- Job: front end of a 65 kg motor that hangs from a pump housing by this part alone.
- Datum: mounting face, counting rearward.
- Pump housing: 190 mm register, at least 4 mm deep; four M10 bolts on 215 mm, at 45°.
- Motor housing: begins at 18.5 mm, bore 170 mm, sealed by an O-ring; eight M6 × 25 screws from the front at (±52, ±77) and (±77, ±52).
- Bearing: 100 mm outside, from 16 to 37 mm. It must slide lengthwise, with a 3 mm high wave spring ahead of it.
- Shaft seal: 72 × 8 mm, from 3.5 to 11.5 mm.
- A coupling hub turns just ahead of the face, within 150 mm diameter.
- An M8 eye bolt with a 15 mm shank fits on top or either side.
- Torque 310 N m; bearing up to 99 °C; oil mist outside. 3,000 a year.

The bearing seat decides the material. An aluminium seat would outgrow the steel ring by about 100 × 11×10⁻⁶ × 75 = 0.08 mm when hot, and the ring could creep. Ductile iron grows with it. Sand casting forms the rear pocket, which saves about 0.7 kg, and turning finishes the seats.

The plate is 195 mm square and 18.5 mm thick, with corners turned to 256 mm. That thickness leaves 5 mm of iron on each side of the M8 eye thread, and 11.5 mm under the sunk M6 heads. Those counterbores bite into the rim of the 3.5 mm spigot, but about 85% of it remains to centre the motor.

Inside the spigot the face lies 2 mm back, so that the hub runs clear. The bearing seat is 100.02 mm, so the ring can slide. A 114 mm boss leaves 7 mm of wall round it. Each M10 bolt carries 310 / (4 × 0.1075) = 721 N.

CAD program (FreeCAD, mm):

```python
"""Flange."""

import math
import FreeCAD as App
import Part
from FreeCAD import Vector

METRIC = {3: (0.5, 3.4, 5.5, 2.5), 4: (0.7, 4.5, 7, 3), 5: (0.8, 5.5, 8.5, 4), 6: (1, 6.6, 10, 5), 8: (1.25, 9, 13, 6), 12: (1.75, 13.5, 18, 10)}
DRILL_ANGLE = 140
ORING_DEPTH = 1.95
ORING_WIDTH = 3.4
ORING_LAND = 3.6
FLANGE_W, FLANGE_T, FLANGE_D, FLANGE_BREAK = 195, 18.5, 256, 0.5
PILOT_D, PILOT_H, PILOT_BORE = 190 - 0.02, 3.5, 160
MOUNT_PCD, MOUNT_HOLE = 215, 12  # IEC 60072 bolt circle; ISO 273 coarse holes for M10
TIE_U, TIE_V = 52, 77  # the eight housing screws
TIE_CBORE, TIE_CBORE_DEPTH = 11.5, 7
EYE_THREAD = 8
EYE_TAP = 17
EYE_DRILL = 20
EYE_SINK_D = 9.5
RECESS_X = 2  # the face inside the pilot lies behind the shaft's shoulder, so that a coupling hub runs clear
SEAL_D = 72
SEAL_W = 8
SEAL_X = 3.5
SPIGOT_H, SPIGOT_BORE = 9, 156  # length into the motor housing; mouth of the rear pocket
SPIGOT_PLAY = 0.07
FLANGE_BOSS_D, FLANGE_FLOOR = 114, 16
SAND_DRAFT = 2
FRONT_BEARING, FRONT_BEARING_X = (55, 100, 21, 14.3, 10), 16
WAVE_H = 3
STATOR_SEAT = 170


def polar(r, degrees):
    return r * math.cos(math.radians(degrees)), r * math.sin(math.radians(degrees))


def outline(corners):
    """A face in the XZ plane from (x, z) corners; a third value rounds the corner."""
    points = [Vector(c[0], 0, c[1]) for c in corners]
    arcs, ends = [], []
    for i, corner in enumerate(corners):
        p = points[i]
        if len(corner) < 3:
            arcs.append(None)
            ends.append((p, p))
            continue
        radius = corner[2]
        a = (points[i - 1] - p).normalize()
        b = (points[(i + 1) % len(points)] - p).normalize()
        half = a.getAngle(b) / 2
        start = p + a * (radius / math.tan(half))
        end = p + b * (radius / math.tan(half))
        middle = p + (a + b).normalize() * (radius / math.sin(half) - radius)
        arcs.append(Part.Arc(start, middle, end).toShape())
        ends.append((start, end))
    edges = []
    for i, arc in enumerate(arcs):
        if arc:
            edges.append(arc)
        edges.append(Part.LineSegment(ends[i][1], ends[(i + 1) % len(ends)][0]).toShape())
    return Part.Face(Part.Wire(edges))


def core_d(thread):
    return round(thread - METRIC[thread][0], 1)


def tapped(thread, tap, drill):
    """A blind tapped hole, from z = 0 down."""
    r = core_d(thread) / 2
    point = r / math.tan(math.radians(DRILL_ANGLE / 2))
    profile = outline([(0, 0), (0, -drill - point), (r, -drill), (r, -tap), (thread / 2, -tap), (thread / 2, 0)])
    return profile.revolve(Vector(0, 0, 0), Vector(0, 0, 1), 360)


def spigot(d, foot, way):
    """A spigot for a bore of d, with its O-ring groove, from its foot to its chamfered end."""
    r = (d - SPIGOT_PLAY) / 2
    groove = d / 2 - ORING_DEPTH
    steps = [(r, 0), (r, ORING_LAND), (groove, ORING_LAND), (groove, ORING_LAND + ORING_WIDTH), (r, ORING_LAND + ORING_WIDTH), (r, SPIGOT_H - 0.6), (r - 0.6, SPIGOT_H)]
    return [(a, foot + way * b) for a, b in steps]


LEAN = math.tan(math.radians(SAND_DRAFT))
TIES = [(a * u, b * v) for u, v in ((TIE_U, TIE_V), (TIE_V, TIE_U)) for a in (1, -1) for b in (1, -1)]
MOUNTS = [polar(MOUNT_PCD / 2, 45 + 90 * k) for k in range(4)]
FLANGE_BOSS_H, SPRING_X = FRONT_BEARING_X + FRONT_BEARING[2], FRONT_BEARING_X - WAVE_H
FLANGE_SEAT_R = FRONT_BEARING[1] / 2 + 0.01  # H7: the outer ring floats
FLANGE_FRONT = [(SEAL_D / 2 - 2, SEAL_X + SEAL_W), (SEAL_D / 2, SEAL_X + SEAL_W), (SEAL_D / 2, RECESS_X + 1.5), (SEAL_D / 2 + 0.6, RECESS_X), (PILOT_BORE / 2, RECESS_X),
                (PILOT_BORE / 2 + 1, -PILOT_H)]
FLANGE_PILOT = [(PILOT_D / 2 - 0.6, -PILOT_H), (PILOT_D / 2, 0.6 - PILOT_H), (PILOT_D / 2, 0), (FLANGE_D / 2, 0)]
FLANGE_POCKET = [(SPIGOT_BORE / 2, FLANGE_T + SPIGOT_H), (SPIGOT_BORE / 2 - (FLANGE_T + SPIGOT_H - FLANGE_FLOOR) * LEAN, FLANGE_FLOOR, 3),
                 (FLANGE_BOSS_D / 2 + (FLANGE_BOSS_H - FLANGE_FLOOR) * LEAN, FLANGE_FLOOR, 3), (FLANGE_BOSS_D / 2, FLANGE_BOSS_H)]
FLANGE_SEAT = [(FLANGE_SEAT_R + 0.6, FLANGE_BOSS_H), (FLANGE_SEAT_R, FLANGE_BOSS_H - 0.6), (FLANGE_SEAT_R, SPRING_X), (SEAL_D / 2 - 2, SPRING_X)]
EYE_SIDES = [(0, 1), (1, 0), (-1, 0)]

profile = outline([*FLANGE_FRONT, *FLANGE_PILOT, (FLANGE_D / 2, FLANGE_T), *spigot(STATOR_SEAT, FLANGE_T, 1), *FLANGE_POCKET, *FLANGE_SEAT])
flange = profile.revolve(Vector(0, 0, 0), Vector(0, 0, 1), 360)
flange = flange.common(Part.makeBox(FLANGE_W, FLANGE_W, FLANGE_W, Vector(-FLANGE_W / 2, -FLANGE_W / 2, -FLANGE_W / 2)))
rims = [face.OuterWire for face in flange.Faces if isinstance(face.Surface, Part.Plane) and face.BoundBox.XLength > PILOT_D]
flange = flange.makeChamfer(FLANGE_BREAK, [edge for rim in rims for edge in rim.Edges])

holes = [Part.makeCylinder(MOUNT_HOLE / 2, FLANGE_W, Vector(u, v, -FLANGE_W / 2)) for u, v in MOUNTS]
for u, v in TIES:
    hole = Part.makeCylinder(METRIC[6][1] / 2, FLANGE_W, Vector(u, v, -FLANGE_W / 2))
    cbore = Part.makeCylinder(TIE_CBORE / 2, TIE_CBORE_DEPTH + PILOT_H, Vector(u, v, -PILOT_H))
    holes += [hole, cbore]
flange = flange.cut(holes)

sink_depth = EYE_SINK_D / 2 - 1
sink = Part.makeCone(1, EYE_SINK_D / 2, sink_depth, Vector(0, 0, -sink_depth))
eye = tapped(EYE_THREAD, EYE_TAP, EYE_DRILL).fuse(sink)
for a, b in EYE_SIDES:
    place = App.Placement(Vector(a * FLANGE_W / 2, b * FLANGE_W / 2, FLANGE_T / 2), App.Rotation(Vector(0, 0, 1), Vector(a, b, 0)))
    flange = flange.cut(eye.transformed(place.toMatrix()))

result = flange.removeSplitter()
Part.show(result)
```
